Cables pass up through the middle of a robot's swivel axis, with grease all round them. This part keeps the two apart. It stands still while the turret turns ±170° about it.

Measure z upward from the underside of the base's deck, on the axis:

- deck bore 55 mm, from z = 0 to 32; three M5 threads from below on a 72 mm circle
- a gear with a 60 mm bore turns round the part from z = 84 to 134
- a 55 × 72 × 8 lip seal in the turret, z = 135 to 143
- a turning guard tube, 60 mm inside, starts at z = 151 and should overlap the part

The cable bundle is 17 mm across and twists inside. Grease must not pass the deck bore either. Make 500 a year.

The lip seal settles both the outside diameter and the surface: 55 mm, ground. I turn the pipe from C45 hollow bar, bore it from both ends and blacken it against rust.

The bore is 47 mm. That leaves a wall of 4 mm and plenty of room for a 17 mm bundle to twist. Both mouths have 2 mm chamfers, so the cables do not rub on a sharp edge.

A flange 84 mm across and 6 mm thick bears on the deck from below and takes the three M5. The pipe ends at z = 166, which puts 15 mm of it inside the guard tube. It clears the turning gear by 2.5 mm all round.

An O-ring groove at z = 12 to 14.8 closes the deck bore. It is 1.5 mm deep and leaves 2.5 mm of wall, enough for a part that carries no arm load.

The part in CadQuery (millimetres):

```python
"""Centre pipe."""

import cadquery as cq

CLEAR = {3: 3.4, 4: 4.5, 5: 5.5, 6: 6.6, 8: 9, 10: 11, 12: 13.5, 16: 18}

O_GROOVE = (2.8, 1.5)
DECK = (56, 92)
PIPE, PIPE_BORE, PIPE_TOP, PIPE_FLANGE = 55, 47, 222, 6
PIPE_TRACK = PIPE / 2 - 0.02
PIPE_PROFILE = [(PIPE_BORE / 2 + 2, -PIPE_FLANGE), (42, -PIPE_FLANGE), (42, 0), (PIPE_TRACK, 0), (PIPE_TRACK, PIPE_TOP - DECK[0] - 2), (PIPE / 2 - 1, PIPE_TOP - DECK[0]),
                (PIPE_BORE / 2 + 2, PIPE_TOP - DECK[0]), (PIPE_BORE / 2, PIPE_TOP - DECK[0] - 2), (PIPE_BORE / 2, 2 - PIPE_FLANGE)]
PIPE_RING, PIPE_GROOVE = 52, (12, 12 + O_GROOVE[0])  # for the O-ring that keeps grease from passing the deck bore

part = cq.Workplane("XZ").polyline(PIPE_PROFILE).close().revolve(360, (0, 0, 0), (0, 1, 0))

flange_holes = (
    cq.Workplane("XY", origin=(0, 0, -PIPE_FLANGE))
    .polarArray(72 / 2, 30, 360, 3)
    .circle(CLEAR[5] / 2)
    .extrude(PIPE_FLANGE)
)

groove = (
    cq.Workplane("XY", origin=(0, 0, PIPE_GROOVE[0]))
    .circle(PIPE / 2)
    .circle(PIPE_RING / 2)
    .extrude(PIPE_GROOVE[1] - PIPE_GROOVE[0])
)

result = part.cut(flange_holes).cut(groove)
```
